- Mounts a servo motor inside the hollow spigot of a drive wheel and keeps gear grease out of the motor. 600 a year.
- Stations in mm along the motor's axis; the motor's face is at −8 and its shaft points toward negative.
- Motor: 80 mm frame, pilot 70 mm diameter and 3 mm high, clearance holes for four M5 on a 90 mm circle, at 45° to the vertical. Mass 3.2 kg, peak torque 4.8 N m.
- Housing: 108 mm bore with its floor at −28. Three M6 screws come through the floor from behind, at radius 47, left, right and bottom.
- The floor has a 38 mm hole, open to grease.
- A turning shaft with a ground 32 mm land runs through it, from −47 to −19, at 3,000 rpm.
- Motor and adapter are joined on the bench, then pushed in together.

Loads are small, so the part is turned from 6061-T6: light, quick to cut, and it passes motor heat on to the housing.

It is a disc of 107.9 mm, 20 mm thick. That fills the space between the bore's floor and the motor's face, and the 0.1 mm of play lets it slide in with the motor attached. A 70 mm recess, 3.5 mm deep, centres the motor without its pilot touching bottom.

Grease has two ways through. Along the shaft it is stopped by a 32 × 45 × 7 lip seal in a seat at the housing end, on the ground land. Across the floor it is stopped by a 60 × 2 O-ring in a face groove, which lies outside the 38 mm hole and inside the M6 screws, so the screw holes stay dry. Behind the seal a 36 mm bore clears the shaft.

Four M5 and three M6 threads go right through. They lie at different angles, so the two nearly equal circles do not collide.

The model, in CadQuery:

```python
"""Motor adapter. Takes an 80 frame servo: pilot 70, 4 x M5 on 90. Z is the station along the motor's axis; +Y points down."""

import math
import cadquery as cq

LEAD_IN = 0.5
SOCKET_D = 32
ADAPTER_D, ADAPTER_PLAY, ADAPTER_FROM, MOTOR_FACE = 108, 0.1, -28, -8
ADAPTER_SCREW_R = 47
ADAPTER_SCREWS = [(-ADAPTER_SCREW_R, 0), (0, -ADAPTER_SCREW_R), (ADAPTER_SCREW_R, 0)]  # across, up
ADAPTER_SEAL, ADAPTER_RING, FACE_GROOVE = (32, 45, 7), (60, 2), (3, 1.5)
SERVO_PILOT = (70, 3)
SERVO_SCREW_R = 45


def chamfered(points):
    """An outline of (x, y) corners; (x, y, c) is a corner broken by c."""
    out = []
    for k, point in enumerate(points):
        if len(point) == 2:
            out.append(point)
            continue
        for other in (points[k - 1], points[(k + 1) % len(points)]):
            share = point[2] / math.dist(point[:2], other[:2])
            out.append((point[0] + (other[0] - point[0]) * share, point[1] + (other[1] - point[1]) * share))
    return out


ADAPTER_R, ADAPTER_SEAL_TO, PILOT_FLOOR = (ADAPTER_D - ADAPTER_PLAY) / 2, ADAPTER_FROM + ADAPTER_SEAL[2], MOTOR_FACE - SERVO_PILOT[1] - 0.5
ADAPTER = [(ADAPTER_SEAL[1] / 2, ADAPTER_FROM, LEAD_IN), (ADAPTER_R, ADAPTER_FROM, 1), (ADAPTER_R, MOTOR_FACE, LEAD_IN), (SERVO_PILOT[0] / 2, MOTOR_FACE, LEAD_IN),
           (SERVO_PILOT[0] / 2, PILOT_FLOOR), (SOCKET_D / 2 + 2, PILOT_FLOOR), (SOCKET_D / 2 + 2, ADAPTER_SEAL_TO), (ADAPTER_SEAL[1] / 2, ADAPTER_SEAL_TO)]
ADAPTER_HOLES = [(x, -z) for x, z in ADAPTER_SCREWS]
FACE_GROOVE_R = sum(ADAPTER_RING) / 2

face_groove = (
    cq.Workplane("XY", origin=(0, 0, ADAPTER_FROM))
    .circle(FACE_GROOVE_R + FACE_GROOVE[0] / 2)
    .circle(FACE_GROOVE_R - FACE_GROOVE[0] / 2)
    .extrude(FACE_GROOVE[1])
)

adapter = (
    cq.Workplane("XZ")
    .polyline(chamfered(ADAPTER))
    .close()
    .revolve(360, (0, 0), (0, 1))
    .cut(face_groove)
    .copyWorkplane(cq.Workplane("XY", origin=(0, 0, MOTOR_FACE)))
    .polarArray(SERVO_SCREW_R, 45, 360, 4)
    .hole(5)
    .pushPoints(ADAPTER_HOLES)
    .hole(6)
)

result = adapter
```
